We need 500 lids a year for a quadcopter's body. The battery, 2.3 kg and up to 80 mm wide, rides on top under two 25 mm straps. Datum: the aircraft's centre; y is aft.

- Eight M3 standoffs below, 5 mm across: (±15, −147.5), (±12.5, −52.5), (±17, 55), (±13, 116).
- Two camera side plates push tabs up from below, 5 mm long in y, 2.5 wide and 2.4 high, at x = ±10.75, y = −132.5 and −117.5. They mustn't stand proud.
- The lens swings up in front, by up to 30°: nothing ahead of y = −145 within 4 mm of the centre line.
- Rubber pads go on top: four of 49 x 9.5 mm, covering x = ±22 to ±31.5, centred at y = −61 and 52 (outer corners bevelled by 5 mm in x and 7 in y, inner sides recessed 4.5 mm midway), and two of 64 x 25 at y = −19 and 13.
- An action camera takes M3 screws at (±12.5, −106).

A hard landing can put 880 N on one rear outer pad. Every gram counts.

The hard landing decides the material: 880 N on one pad bends a thin plate locally, so I use aluminium 7075-T6, which yields at 503 MPa. My estimate for that case is about 410 MPa, still to be tested. The plate is 2.5 mm thick, which also hides the 2.4 mm tabs.

Mass comes off underneath. Five pockets, 1.5 mm deep, leave a 1 mm floor and save about 25 g. They keep clear of the outer pads, which take the landing and so rest on practically full thickness. The top stays flat for gluing.

Two slots a side, 6.5 mm wide and over 45 mm long, take the straps and let them shift to balance the battery. A 3 mm rail closes each slot outside. The nose is notched back to y = −145 for the lens, which leaves it 0.4 mm of air at full tilt. A notch to y = −146 would be 1 mm short: the lens would overlap the plate's lower edge by 0.07 mm.

The tab slots have 0.1 mm of play, with corners relieved sideways so that the tabs bear on both ends. All of it is routed from plate with small cutters.

CAD program (CadQuery, mm):

```python
"""Top plate. Lies upside down."""

import cadquery as cq

CLEAR = {2: 2.2, 3: 3.2, 4: 4.3}  # close clearance holes
TOP_T = 2.5
CHEEK_T = 2.5
TAIL_POST_X, TAIL_POST_Y = 13, 116
STANDOFFS = [(side * x, y) for x, y in ((15, -147.5), (12.5, -52.5), (17, 55), (TAIL_POST_X, TAIL_POST_Y)) for side in (1, -1)]
PLATE_FLOOR, POCKET_R = 1, 3.5
TOP_POCKETS = [(0, -126, 14, 32), (0, -88, 44, 26), (0, -20, 57, 30), (0, 13, 57, 30), (0, 95, 34, 30)]
TOP_HALF = [(6, -145, 3), (11.5, -153.5, 3), (17.5, -153.5, 3), (22.5, -136, 10), (22.5, -113, 6), (25.5, -106, 6), (26, -99, 6), (30, -92, 6),
            (30, -81, 4), (41.5, -65, 4), (41.5, -14, 4), (35.5, -6, 3), (35.5, 0, 3), (41.5, 8, 4), (41.5, 58, 4), (20, 83, 4),
            (20, 118.5, 3), (14, 120, 3), (9, 119, 3), (6, 115, 3)]
TOP_SLOTS = [[(32, -72, 1.5), (38.5, -63.5, 2), (38.5, -16, 2), (32, -8, 1.5)],  # for the battery straps
             [(32, 2, 1.5), (38.5, 10, 2), (38.5, 56.5, 2), (32, 64.5, 1.5)]]
ACCESSORY_X, ACCESSORY_Y = 12.5, -106  # two open M3 holes for an action camera
CAMERA_W = 19  # the standard micro camera, with M2 side holes
CHEEK_X = (CAMERA_W + CHEEK_T) / 2
TAB_Y = (-132.5, -117.5)
TAB_L = 5
TAB_PLAY = 0.1
SLOT_RELIEF = 0.85


def rounded(corners):
    """A polygon of (x, y, radius) corners, as a wire."""
    outline = cq.Wire.makePolygon([cq.Vector(x, y, 0) for x, y, _ in corners], close=True)
    face = cq.Face.makeFromWires(outline)
    for x, y, radius in corners:
        if radius:
            corner = min(face.Vertices(), key=lambda v: (v.Center() - cq.Vector(x, y, 0)).Length)
            face = face.fillet2D(radius, [corner])
    return face.outerWire()


def flipped(corners, sx=-1, sy=1):
    return [(sx * x, sy * y, radius) for x, y, radius in reversed(corners)]


TAB_SLOTS = [(side * CHEEK_X, y) for side in (1, -1) for y in TAB_Y]

outlines = [rounded(TOP_HALF + flipped(TOP_HALF))]
for slot in TOP_SLOTS:
    outlines += [rounded(slot), rounded(flipped(slot))]
plate = cq.Workplane("XY").newObject(outlines).toPending().extrude(TOP_T)

# The corners of the tab slots are relieved sideways, so that the tab bears on both ends.
width, length = CHEEK_T + TAB_PLAY, TAB_L + TAB_PLAY
reliefs = [(x, y + end * (length / 2 - SLOT_RELIEF)) for x, y in TAB_SLOTS for end in (1, -1)]
plate = (
    plate
    .pushPoints(TAB_SLOTS).rect(width, length).extrude(TOP_T, combine="cut")
    .pushPoints(reliefs).slot2D(width + 2 * SLOT_RELIEF, 2 * SLOT_RELIEF).extrude(TOP_T, combine="cut")
)

for x, y, width, length in TOP_POCKETS:
    pocket = (
        cq.Workplane("XY", origin=(x, y, PLATE_FLOOR))
        .rect(width, length)
        .extrude(TOP_T)
        .edges("|Z")
        .fillet(POCKET_R)
    )
    plate = plate.cut(pocket)

holes = (
    cq.Workplane("XY")
    .pushPoints(STANDOFFS + [(ACCESSORY_X, ACCESSORY_Y), (-ACCESSORY_X, ACCESSORY_Y)])
    .circle(CLEAR[3] / 2)
    .extrude(TOP_T)
)

result = plate.cut(holes)
```
